Design the soft sweeping fins of a robot vacuum's main brush. They sit on a hard plastic core, a cone 137 mm long that tapers from 33.4 to 20.2 mm across. The brush is held at its large end only and turns at 1,050 rpm.

The fins must just reach the floor, which lies 22.5 mm from the axis at the large end and 15.9 mm at the tip. The chamber's wall runs about 1.4 mm beyond that. The whole unit rests on the floor with some 2 N.

Five bristle strips, 1.6 mm thick, are glued to the core later at equal spacing. Each winds 36° from the large end to the tip, and needs its place on the core's surface.

The fins must flick grit toward the suction port, fold over rug edges and stay on the core for the life of the brush.

Fins that fold at every turn need a soft material with a strong hold, so TPE is injected round the finished core in a second mould.

There are five straight fins, 72° apart, one between each pair of bristle strips. They stand 5.8 mm above the core along its whole taper, which brings their edges to the floor line. They are 1.3 to 1.7 mm thick, thinnest at the edge. A push on the edge bends them most just above the foot, where its lever is longest.

Each fin grows from a foot 1.3 mm high, which narrows from 5.8 mm wide at the large end to 3 mm near the tip. This gives the bond nearly four times the fin's own width at the large end, but only 1.7 times near the tip. A ring 4 mm long ties the feet together at the large end. The gate feeds this ring, and one shot fills all five fins.

The fins stop 3 mm before the tip. A strip starts 17° past one fin and ends there, 19° short of the next, where its edge clears the narrowed foot by about 1 mm.

CAD program (OpenSCAD, mm):

```openscad
// Roller fins.

$fn = 96;

DRAFT = 0.6;
ROLLER_L = 137;
ROLLER_BIG = 22.5;
ROLLER_TIP = 15.9;
ROLLER_FINS = 5;
FIN_H = 5.8;

eps = 0.01;
end = ROLLER_L - 3;
fin_angles = [for (k = [0 : ROLLER_FINS - 1]) 90 + 360 * k / ROLLER_FINS];

function polar(r, angle) = [r * cos(angle), r * sin(angle)];

function core_radius(z) = ROLLER_BIG - FIN_H - z * (ROLLER_BIG - ROLLER_TIP) / ROLLER_L;

// A w by h block, narrowing on the way up.
module drafted_tile(w, h, height, draft = DRAFT) {
    inset = height * tan(draft);
    linear_extrude(height, scale = [1 - 2 * inset / w, 1 - 2 * inset / h])
        square([w, h], center = true);
}

// The core's outside, or a cone so far above it.
module roller_cone(above) {
    translate([0, 0, -eps])
        cylinder(h = ROLLER_L + eps, r1 = core_radius(-eps) + above, r2 = core_radius(ROLLER_L) + above);
}

module star() {
    polygon([
        for (angle = fin_angles, p = [[5, -11], [24, -1.5], [24, 1.5], [5, 11]])
            polar(p[0], angle + p[1])
    ]);
}

difference() {
    union() {
        // a foot under each fin, and a ring that ties them
        intersection() {
            union() {
                for (a = fin_angles)
                    rotate([0, 0, a])
                        translate([14, 0, 0])
                            drafted_tile(18, 5.8, end);
                cylinder(h = 4, r = ROLLER_BIG);
            }
            roller_cone(1.3);
        }
        intersection() {
            linear_extrude(end) star();
            roller_cone(FIN_H);
        }
    }
    roller_cone(0);
}
```
